Fourteen cables, the thickest 12 mm, pass from a connector box into a robot's hollow pedestal, and this piece both encloses them and carries the box. Measured from the pedestal's axis, the column wall lies between radii 246 and 250 mm, with an opening 121.5 mm wide and 80.2 mm high. The box's 2 mm back sheet starts at 290 mm, with an opening of 114 × 74 mm on the same centre. Box, plugs and cables weigh 15 kg, centred 120 mm beyond that sheet. Everything is painted steel, indoors, 25 sets a year.

A stock rectangular tube does both jobs with two saw cuts and one rounded edge. I take S235 tube of 120 × 80 × 3 mm. At its nominal size it slides into the column's opening, but with only 0.2 mm to spare in height. Stock tube may be 1% over, or 80.8 mm high, and is then 0.6 mm too high to go in, so I ask the column's designer to cut the opening 81.2 mm high instead of 80.2 mm, which leaves the highest tube 0.4 mm. Its width can stay: a tube 1% over is 121.2 mm wide, and the opening 121.5 mm. The tube's 114 × 74 mm inside lines up with the hole in the box, so no step stands in the cables' way there. At the other end the cables turn over the sawn edge inside the column, which could cut their sheaths if it were left sharp, so its inner edge is rounded by 1 mm all round before the tube is welded in. Five lanes by three, 20 mm apart, take the fourteen cables.

Strength is no issue: 150 N × 0.17 m is about 25 Nm, under 1 MPa in this section. The 3 mm wall lies between the column's 4 mm and the box's 2 mm, so it welds to both.

The length is 54 mm, from 236 to 290 mm. At the tube's corners, 60 mm off centre, the round column's inner face has fallen back to 239 mm. Starting at 236 mm takes the square-cut end through the whole wall without a shaped cut.

The part in CadQuery (millimetres):

```python
"""Cable duct."""

import cadquery as cq

DUCT = (120, 80, 3)
DUCT_X = (236, 290)
CABLE_EDGE = 1  # rounds the inner edge that the cables turn over, inside the column

width, height, wall = DUCT
start, end = DUCT_X

bore = (
    cq.Workplane("YZ", origin=(start, 0, 0))
    .rect(width - 2 * wall, height - 2 * wall)
    .extrude(end - start)
    .edges("|X")
    .fillet(wall)
)

duct = (
    cq.Workplane("YZ", origin=(start, 0, 0))
    .rect(width, height)
    .extrude(end - start)
    .edges("|X")
    .fillet(2 * wall)
    .cut(bore)
)

inner_edge = cq.selectors.BoxSelector(
    (start - 1, -(width - wall) / 2, -(height - wall) / 2),
    (start + 1, (width - wall) / 2, (height - wall) / 2),
    boundingbox=True,
)
duct = duct.faces("<X").edges(inner_edge).fillet(CABLE_EDGE)

result = duct
```
